- Rocking lever of a ball kicker: a plunger draws its top back and a shoe below swings into the ball.
- Datum: pivot axis and centre plane.
- Pivot: two fixed 6 mm pins, one from each side, reaching in to ±29.5. Their blocks' faces stand at ±35.7, with a 1.6 mm washer on each.
- Top: an M6 fork head whose eye is 24 mm beyond its seat. The eye must lie 128 mm above the pivot. Allow for a pull of 525 N there, square to the lever.
- Bottom: a steel bar, 60 × 20 × 6, that carries the shoe, 100 mm below the pivot.
- A sprung arm and its wheel pass through the lever, from −28.5 to +15.5 across, and rise to 91 mm above the pivot.
- Swing 23.3°, in about 26 ms. Six a year.

An arm has to pass through the lever on its centreline, so a single bar cannot serve. I make a closed frame from one S355 flat bar, 20 × 4 mm, bent with 6 mm inside corners.

It is 68 mm wide outside, which just fits between the washers, and 60 mm inside for the arm. The top face is 104 mm above the pivot, so the fork's eye comes to 128, and the bar's underside at 100 clears the risen wheel.

The strip's width lies in the direction of the kick. Each leg takes 525 × 128 / 2 = 33,600 N mm. At the pivot hole 259 mm³ of section modulus remains, so the stress is 130 MPa against 355.

The strip's ends meet at the bottom with a 0.5 mm gap, where the welded shoe bar bridges them. The 6.05 mm pivot holes are reamed in line after welding, which would pull them out of true. A 6.6 mm hole in the top takes the fork's bolt.

CAD program (CadQuery, mm):

```python
"""Lever frame."""

import cadquery as cq

CLEAR = {3: 3.4, 4: 4.5, 5: 5.5, 6: 6.6}  # ISO 273 medium
EDGE = 0.5  # gap between the strip's ends
LEVER_W, LEVER_STRIP, LEVER_T, LEVER_BEND, LEVER_UP, LEVER_DOWN, LEVER_BORE = 68, 20, 4, 6, 104, 100, 6.05

middle = (0, 0, (LEVER_UP - LEVER_DOWN) / 2)

inside = (
    cq.Workplane("YZ", origin=middle)
    .rect(LEVER_W - 2 * LEVER_T, LEVER_UP + LEVER_DOWN - 2 * LEVER_T)
    .extrude(LEVER_STRIP / 2, both=True)
    .edges("|X")
    .fillet(LEVER_BEND)
)
# the strip's ends meet over the shoe bar
gap = (
    cq.Workplane("YZ", origin=(0, 0, -LEVER_DOWN))
    .rect(EDGE, 4 * LEVER_T)
    .extrude(LEVER_STRIP / 2, both=True)
)
bore = cq.Workplane("XZ").circle(LEVER_BORE / 2).extrude(LEVER_W, both=True)
top_hole = cq.Workplane("XY").circle(CLEAR[6] / 2).extrude(LEVER_UP)

frame = (
    cq.Workplane("YZ", origin=middle)
    .rect(LEVER_W, LEVER_UP + LEVER_DOWN)
    .extrude(LEVER_STRIP / 2, both=True)
    .edges("|X")
    .fillet(LEVER_BEND + LEVER_T)
    .cut(inside)
    .cut(gap)
    .cut(bore)
    .cut(top_hole)
)

result = frame
```
